A motor-driven drawer slides on two rods. This upright piece closes the inner end of its chamber, carries the rods' ends and stops the drawer.

Datum: inner face, drawer's centreline (y), deck's top (z); mm.

- Rods: 8 h6, at y = 63 and -63, z = 30, ending 5 beyond the inner face. The first guides the drawer; the second must not bind it if their spacing is up to 0.5 out.
- Deck: M3 screws from below at y = -73 and 97, 4 behind the inner face, reaching up 5.7.
- Chamber cover: rests at z = 64 over y = -85 to 108, with M3 screws above the deck's.
- The drawer's arm strikes the inner face round y = 66, z = 30, with up to 60 N.
- Air to 45 °C, sometimes damp.
- 1,500 a year.

One plate can do all three jobs if it is thick enough to tap in its edges. I mill it from 6061, 8 mm thick, 193 mm wide and 64 mm high, then tumble it and anodise it black. An M3 thread in the edge has 2.5 mm of metal on each side, and goes 7 mm deep at top and foot.

The guiding rod sits in a round seat of 8.02 mm. The other seat has the same height but is 1 mm longer sideways, so that rod finds its own spacing. Both seats are blind, 5 mm deep with 3 mm left behind, so the rods can't slide out. At assembly the wall is pushed up to the rods' ends and then screwed down.

The stop load tries to tip the wall over its foot: 60 x 30 / 4 = 450 N in the screws. If one M3 took all of it, that would be about 90 MPa. The cover steadies the top as well.

The part in FreeCAD (millimetres):

```python
"""End wall. The outer face is at x = 0 and the inner face at x = 8; y and z are the brief's."""

import FreeCAD as App
import Part
from FreeCAD import Vector

PLATE_T = 8
PITCH = {2: 0.4, 2.5: 0.45, 3: 0.5, 4: 0.7}
CHAMBER_Y = (-85, 108)
CHAMBER_H = 64
WALL_SCREWS = (-73, 97)
ROD_D = 8
ROD_Y = 63
ROD_Z = 30
ROD_SEAT = 5
ROD_PLAY = 0.5
UP = Vector(0, 0, 1)
DOWN = Vector(0, 0, -1)


def bores(places, into, d, depth):
    """Flat-bottomed holes that start at the places and run along into."""
    return [Part.makeCylinder(d / 2, depth, p, into) for p in places]


def drilled(places, into, d, depth):
    """Blind holes that end in the drill's point."""
    points = [Part.makeCone(d / 2, 0, 0.3 * d, p + into * depth, into) for p in places]
    return bores(places, into, d, depth) + points


def tapped(places, into, d, depth):
    """Blind threads, with the core hole under them."""
    return bores(places, into, d, depth) + drilled(places, into, d - PITCH[d], depth + 3 * PITCH[d])


def wall(y0, y1, height, screws):
    """An upright plate along y, its thickness towards +x, tapped in its foot for the deck and in its top for a cover."""
    plate = Part.makeBox(PLATE_T, y1 - y0, height, Vector(0, y0, 0))
    corners = [e for e in plate.Edges
               if abs(e.Length - PLATE_T) < 1e-6 and e.CenterOfMass.z > height - 1e-6]
    plate = plate.makeFillet(2, corners)
    holes = tapped([Vector(PLATE_T / 2, y, height) for y in screws], DOWN, 3, 7)
    holes += tapped([Vector(PLATE_T / 2, y, 0) for y in screws], UP, 3, 7)
    return plate.cut(holes)


def rod_seats():
    """The rod at y = 63 guides; the one at y = -63 floats sideways, so that the drawer can't bind. The wall is pushed up to the rods' ends and then screwed down."""
    r = (ROD_D + 0.02) / 2
    seat = Part.makeCylinder(r, ROD_SEAT, Vector(PLATE_T, ROD_Y, ROD_Z), Vector(-1, 0, 0))

    y0, y1 = -ROD_Y - ROD_PLAY, -ROD_Y + ROD_PLAY
    a = Vector(PLATE_T, y0, ROD_Z - r)
    b = Vector(PLATE_T, y1, ROD_Z - r)
    c = Vector(PLATE_T, y1, ROD_Z + r)
    d = Vector(PLATE_T, y0, ROD_Z + r)
    slot = Part.Wire([
        Part.LineSegment(a, b).toShape(),
        Part.Arc(b, Vector(PLATE_T, y1 + r, ROD_Z), c).toShape(),
        Part.LineSegment(c, d).toShape(),
        Part.Arc(d, Vector(PLATE_T, y0 - r, ROD_Z), a).toShape(),
    ])
    return [seat, Part.Face(slot).extrude(Vector(-ROD_SEAT, 0, 0))]


result = wall(*CHAMBER_Y, CHAMBER_H, WALL_SCREWS).cut(rod_seats()).removeSplitter()
Part.show(result)
```
